A vacuum robot's brush roller is driven from one end and must pull off that end by hand for cleaning. Your part takes the drive from the gearbox to the roller: 1,200 rpm, 0.05 N m running, 0.2 N m when hair jams it.

Zero is the outboard face of a 688 bearing (8 mm bore, 5 mm wide), whose outer ring is fixed in the gearbox; inboard is negative. The acetal pinion lies from 1 to 5.6 mm, 11.55 mm from your axis, with module 0.7, 12 teeth, 20 degrees and a shift of +0.3. Directly beyond it, at 5.6 mm, comes a flange that overlaps you.

The roller's end is at -6 mm. Its socket is 6 mm square with 0.8 mm corners, and runs from -6.6 to -14 mm. Fine dust and hair are everywhere. Volume: 50,000 a year.

Gear, journal and driving square come out of one mould, in nylon because the pinion is acetal. The centre distance gives 33 teeth in the pair, so this gear has 21, shifted -0.3. Its face ends 0.5 mm short of the flange.

A collar 10 mm across and 1 mm thick seats on the bearing's inner ring and stays clear of the outer one. The journal is slightly under 8 mm, with six ribs that crush into the bore and hold the bearing without a clip.

The square is 5.8 mm, so it has 0.2 mm of play in the socket and the roller slides off easily; a 0.6 mm chamfer helps it find its way back. When the roller jams, a solid square would see 200 / (0.208 × 5.8³) = 5 MPa. That leaves room to core the piece with a 3.6 mm hole from the gear end, stopping 2 mm short of the tip, so that the thick middle does not sink.

The part in FreeCAD (millimetres):

```python
"""Roller gear. z points outboard, and the bearing's outboard face, the brief's zero, lies at z = 2."""

import math
import FreeCAD as App
import Part
from FreeCAD import Vector


def polar(r, angle, at=(0, 0), z=0):
    return Vector(at[0] + r * math.cos(math.radians(angle)), at[1] + r * math.sin(math.radians(angle)), z)


THIN = 2.0
DRAFT = 0.6
SHIFT = 0.3
ROLLER_Y = 5
ROLLER_L = 142
DECK_ENDS = (-70, 90.5)
ROLLER_STAGE = (0.7, 12, 21, 90)


def centred(side, r, z):
    """The outline of a square with rounded corners, at height z."""
    c = side / 2 - r
    centres = [(c, c), (-c, c), (-c, -c), (c, -c)]
    edges = []
    for k, at in enumerate(centres):
        start, middle, end = (polar(r, 90 * k + a, at, z) for a in (0, 45, 90))
        following = polar(r, 90 * (k + 1), centres[(k + 1) % 4], z)
        edges += [Part.Arc(start, middle, end).toShape(), Part.makeLine(end, following)]
    return Part.Wire(edges)


def teeth(module, count, shift):
    """An involute gear of 20 degrees with a tooth on +x, thinned for moulded backlash."""
    pitch, pressure = module * count / 2, math.radians(20)
    base, root, tip = pitch * math.cos(pressure), pitch + module * (shift - 1.25), pitch + module * (shift + 1)

    def involute(a):
        return math.tan(a) - a

    def half(r):
        return math.degrees((math.pi / 2 + 2 * shift * math.tan(pressure) - 0.09) / count
                            + involute(pressure) - involute(math.acos(min(base / r, 1))))

    flank = (base, (base + tip) / 2, tip)
    edges = []
    for k in range(count):
        at, following = 360 * k / count, 360 * (k + 1) / count
        rise = [polar(r, at - half(r)) for r in flank]
        fall = [polar(r, at + half(r)) for r in flank[::-1]]
        foot_in, foot_out = polar(root, at - half(base)), polar(root, at + half(base))
        edges += [
            Part.makeLine(foot_in, rise[0]),
            Part.Arc(*rise).toShape(),
            Part.makeLine(rise[-1], fall[0]),
            Part.Arc(*fall).toShape(),
            Part.makeLine(fall[-1], foot_out),
            Part.makeLine(foot_out, polar(root, following - half(base))),
        ]
    return Part.Face(Part.Wire(edges))


def drafted_disc(d, z0, z1):
    """A disc extruded down from z0 to z1, its side leaning in on the way by the draft."""
    height = z0 - z1
    return Part.makeCone(d / 2, d / 2 - height * math.tan(math.radians(DRAFT)), height,
                         Vector(0, 0, z0), Vector(0, 0, -1))


def spigot(side, r, root, tip, lead):
    """A drafted square pad with a lead-in chamfer at its tip."""
    inset = abs(tip - root) * math.tan(math.radians(DRAFT))
    solid = Part.makeLoft([centred(side, r, root), centred(side - 2 * inset, r - inset, tip)], True, True)
    return solid.makeChamfer(lead, [e for e in solid.Edges if abs(e.CenterOfMass.z - tip) < 0.01])


def crush_ribs(section):
    """Six ribs of that section (r, z), each 1 wide."""
    points = [Vector(r, 0, z) for r, z in section]
    ring = Part.Face(Part.makePolygon(points + points[:1])).revolve(Vector(0, 0, 0), Vector(0, 0, 1), 360)
    rib = ring.common(Part.makeBox(20, 1, 40, Vector(-20, -0.5, -20)))
    return [rib.rotated(Vector(0, 0, 0), Vector(0, 0, 1), 60 * k) for k in range(6)]


def journal(d, root, tip):
    """A drafted shaft with six ramped ribs that grip a bore of that diameter."""
    ribs = crush_ribs([(d / 2 - 0.5, root), (d / 2 + 0.04, root), (d / 2 + 0.04, tip + 1.2), (d / 2 - 0.5, tip + 0.1)])
    return drafted_disc(d - 0.1, root, tip).multiFuse(ribs)


module, _, count, _ = ROLLER_STAGE
reach = ROLLER_Y - ROLLER_L / 2 - DECK_ENDS[0]

gear = teeth(module, count, -SHIFT).extrude(Vector(0, 0, 4.1))
gear.translate(Vector(0, 0, 3))
gear = gear.multiFuse([
    Part.makeCylinder(5, 3 - THIN, Vector(0, 0, THIN)),
    journal(8, THIN, -reach),  # bore of a 688 bearing
    spigot(5.8, 1, -reach, -reach - 6.5, 0.6),
])
gear = gear.cut(drafted_disc(3.6, 7.1, -reach - 4.5))

result = gear.removeSplitter()
Part.show(result)
```
